Inside a robot's round turret, this part holds a side camera in the hollow arm outside it. The turret's wall is 2 mm aluminium, 200 mm in inside radius about a vertical axis, with a 58 mm hole for the camera; that hole's centre is the datum. M4 screws from inside, 40 mm above and below it, pass through this part and the wall into the arm and hold the arm as well. A pull on the arm loads the lower one with about 510 N. The camera is 54 mm across, 53 mm long with its lens, and weighs 130 g. Its back has M3 threads 18 mm above and below the centre, and its lead leaves from the middle with a 15 mm plug. The arm's pane begins 52 mm outside the turret's outer face. It is dry inside. 120 are needed a year.

With its back level with the turret's inner face, the camera's lens ends about 51 mm outside the wall, 1 mm short of the pane. So the holder needs no step: a flat strip across the hole does it, laser-cut from 5052.

It is 16 mm wide and 94 mm long, which leaves 7 mm beyond each M4 hole's centre. Set upright, it runs along the turret's axis, and its flat back rests on the curved wall along both edges with only 0.16 mm of hollow.

In the middle it widens to a 28 mm eye round a 17 mm hole, which lets the plug through and leaves 5.5 mm of metal on each side. Two 3.4 mm holes take the camera's screws.

The camera alone would need less, but the arm's screws bear on this strip too. At 3 mm thick it spreads their pull onto the wall beside the large hole.

CAD program (build123d, mm):

```python
"""Camera strap."""

from build123d import *

CLEAR = {3: 3.4, 4: 4.5, 5: 5.5, 6: 6.6, 8: 9, 10: 11}  # clearance holes
CAMERA_SCREWS = 36
CAMERA_LEAD = 17
MOUNT_PITCH = 80
MOUNT_W = 16
MOUNT_EYE = 28
STRAP_T = 3
MOUNT_L = MOUNT_PITCH + 14

with BuildPart() as strap:
    with BuildSketch():
        RectangleRounded(MOUNT_W, MOUNT_L, 2)
        Circle(MOUNT_EYE / 2)  # round the hole for the camera's plug
        with GridLocations(0, MOUNT_PITCH, 1, 2):
            Circle(CLEAR[4] / 2, mode=Mode.SUBTRACT)
        with GridLocations(0, CAMERA_SCREWS, 1, 2):
            Circle(CLEAR[3] / 2, mode=Mode.SUBTRACT)
        Circle(CAMERA_LEAD / 2, mode=Mode.SUBTRACT)
    extrude(amount=-STRAP_T)

result = strap.part
```
